In a drone's nose, a battery tray 3 mm thick ends at a cross-wall that must carry its rear edge. Take the tray's top on the centreline as datum. The belly's inner face lies 33.8 mm below, and the side walls are 82 mm apart inside. The 530 g pack overhangs the wall to the rear and slides fore and aft, so nothing may stand above the datum. In a 4 g pull-out the pack presses down with 21 N. Cooling air and motor leads pass beneath the tray, and a speed controller 26 mm wide and 10 mm high is fitted from behind, lifted 7 mm as it goes through. Twenty are built each year.

This is a flat wall with a large hole, so I laser-cut it from 3 mm plywood. It stops level with the tray's top, which lets the pack slide over it.

The hole is an arch open to the belly, 44 mm wide and 24.8 mm high. The controller passes through it even when lifted, with 9 mm to spare on each side, and air and leads use the same way.

Over the arch a bridge 9 mm deep remains. Two notches, 12.2 mm wide and open at the top, take tabs on the tray and leave 6 mm below them. If all 21 N stood at mid-span, the moment would be 21 x 44/4 = 231 N mm and the stress under 6 MPa. One 12 mm tab on each side enters the fuselage wall and sets the height during gluing.

The model, in build123d:

```python
"""Tray former. It ends level with the tray: the pack's tail and the stop behind the pack pass over it.

It is drawn flat, with y up and z to the rear; the datum, the tray's top, lies at y = -65.
"""

import math
from build123d import *

RIGHT, LEFT = SIDES = (1, -1)
GLUE = 0.1  # bond line
STRONG_T = 3
AILERON_Y = -150
PLY = 0.6
HALF_WIDTH = 42
SHOULDER_Y = 103
WAIST_Y = -215
TAIL_Y = -872
NOSE_TAPER, TAIL_TAPER = 4.5, 2.3  # degrees a side
BELLY_Z = -100
ROOF_Z = 15
CHIN_RISE = 7
TAIL_RISE = 5.4
ROOF_FALL = 13
CABIN_Y = 0.3
FORMERS = {"firewall": (228, 5), "nose": (190, 2), "tray": (107.5, 3), "cabin": (CABIN_Y + 3, 3), "bolt": (AILERON_Y, 3),
           "waist": (-222, 2), "servo front": (-464, 2), "servo rear": (-530, 2), "fin": (-784, 2),
           "tail": (TAIL_Y + 2, 2)}  # front face and thickness
FORMER_RIM = 6
TAB = 12
LONGERON = 3
KEEL_Y = (98, -210)
TRAY_Z = -65
TRAY_TAB_X = 22


def tan(degrees):
    return math.tan(math.radians(degrees))


def polygon(corners, radius=0):
    face = Face(Wire.make_polygon([tuple(corner) for corner in corners]))
    return face.fillet_2d(radius, face.vertices()) if radius else face


def between(x0, x1, y0, y1, radius=0):
    """A rectangle by its four sides."""
    return polygon([(x0, y0), (x1, y0), (x1, y1), (x0, y1)], radius)


def plate(outline, thickness):
    with BuildPart() as piece:
        with BuildSketch():
            add(outline)
        extrude(amount=thickness)
    return piece.part


def half_width(y):
    return HALF_WIDTH - max(y - SHOULDER_Y, 0) * tan(NOSE_TAPER) - max(WAIST_Y - y, 0) * tan(TAIL_TAPER)


def belly_z(y):
    return BELLY_Z + max(y - SHOULDER_Y, 0) * tan(CHIN_RISE) + max(WAIST_Y - y, 0) * tan(TAIL_RISE)


def roof_z(y):
    return ROOF_Z - max(y - SHOULDER_Y, 0) * tan(ROOF_FALL) if y > 0 else 0


def former_room(name):
    """Half width, bottom and top inside the skins."""
    y, t = FORMERS[name]
    x = min(half_width(y), half_width(y - t)) - PLY
    bottom = max(belly_z(y), belly_z(y - t)) + PLY
    roof = min(roof_z(y), roof_z(y - t)) - PLY
    return x, bottom, {"tray": TRAY_Z, "nose": roof - LONGERON - 0.5}.get(name, roof)


def former_tabs(name):
    _, bottom, top = former_room(name)
    return [bottom + (top - bottom) * share for share in ((0.25, 0.75) if top - bottom > 5 * TAB else (0.5,))]


def former_outline(name, window=True):
    y, _ = FORMERS[name]
    x, bottom, top = former_room(name)
    notch = LONGERON + 3 * GLUE
    with BuildSketch() as outline:
        add(between(-x, x, bottom, top))
        if name != "tail":
            with Locations([(0, z) for z in former_tabs(name)]):
                Rectangle(2 * (x + PLY), TAB)
        if window:
            add(between(FORMER_RIM - x, x - FORMER_RIM, bottom + FORMER_RIM, top - FORMER_RIM, 8), mode=Mode.SUBTRACT)
        corners = [bottom] if KEEL_Y[1] < y < KEEL_Y[0] else [bottom, top] if y < WAIST_Y and name != "tail" else []
        for z in corners:
            with Locations((x, z), (-x, z)):
                Rectangle(2 * notch, 2 * notch, mode=Mode.SUBTRACT)
    return outline.sketch


def tray_slots(z, thickness, x=TRAY_TAB_X):
    return [between(side * x - TAB / 2 - GLUE, side * x + TAB / 2 + GLUE, z - thickness, z + GLUE) for side in SIDES]


def arch(name):
    """The way for air and leads under the battery tray."""
    return between(-22, 22, former_room(name)[1] - 6, TRAY_Z - STRONG_T - FORMER_RIM, 5)


with BuildSketch() as outline:
    add(former_outline("tray", window=False))
    add(tray_slots(TRAY_Z, STRONG_T), mode=Mode.SUBTRACT)
    add(arch("tray"), mode=Mode.SUBTRACT)

result = plate(outline.sketch, FORMERS["tray"][1])
```
